Wires for a robot's wrist, an 8 mm bundle in a loose greased sleeve, pass along the forearm's roll axis and twist by 180° either way. They must touch no metal on the way. Positions count backward from the front face of a web in the aluminium forearm shaft. The web has a 20 mm bore, 13 mm long, and two M3 threads on a 29 mm circle; screw heads begin 25 mm from the axis. From 16 to 76 mm back the way leads through a 21 mm hollow that spins at up to 3,500 rpm. From 86 to 104 mm back it crosses a fixed wall with a 24 mm hole. The guard turns with the shaft. One robot takes one, so 1,500 are made a year.

Wires that twist in grease want a smooth, slippery wall without joints, so this is one tube from end to end, turned from acetal rod. Acetal slides well on the sleeve and does no harm if it ever brushes the spinning hollow.

The bore is 16 mm, twice the bundle. Outside it is 19.4 mm, which leaves 0.8 mm all round in the 21 mm hollow and a wall of 1.7 mm. The tube is held at one end only, so its first 13 mm are thickened to 19.9 mm to fit the shaft's bore closely and keep it in line. A collar of 38 mm, 3 mm thick, lies on the web under two M3 screws, 6 mm inside the neighbouring heads. The far end reaches 108 mm back, 4 mm past the fixed wall, and so covers its edge.

The part in CadQuery (millimetres):

```python
"""Cable liner. Its z runs forward along the roll axis, and the front face of the shaft's web lies at z = 170."""

import cadquery as cq

LEAD_IN = 0.5
CLEAR = {3: 3.4, 4: 4.5, 5: 5.5, 6: 6.6, 8: 9, 10: 11}

J4_WALL = 66
J4_OUTPUT = 160

LINER_SCREWS = [(0, 29 / 2), (0, -29 / 2)]

back = J4_WALL - 4
step = J4_OUTPUT - 3
web = J4_OUTPUT + 10
front = J4_OUTPUT + 13

# Corners (radius, level)
LINER = [
    (19.4 / 2 - LEAD_IN, back),
    (19.4 / 2, back + LEAD_IN),
    (19.4 / 2, step),
    (19.9 / 2, step),
    (19.9 / 2, web),
    (38 / 2 - LEAD_IN, web),
    (38 / 2, web + LEAD_IN),
    (38 / 2, front - LEAD_IN),
    (38 / 2 - LEAD_IN, front),
    (16 / 2 + LEAD_IN, front),
    (16 / 2, front - LEAD_IN),
    (16 / 2, back + LEAD_IN),
    (16 / 2 + LEAD_IN, back),
]

piece = (
    cq.Workplane("XZ")
    .polyline(LINER)
    .close()
    .revolve(360, (0, 0, 0), (0, 1, 0))
)

# screw holes
piece = (
    piece.faces(">Z")
    .workplane(origin=(0, 0, front))
    .pushPoints(LINER_SCREWS)
    .hole(CLEAR[3], 4)
)

result = piece
```
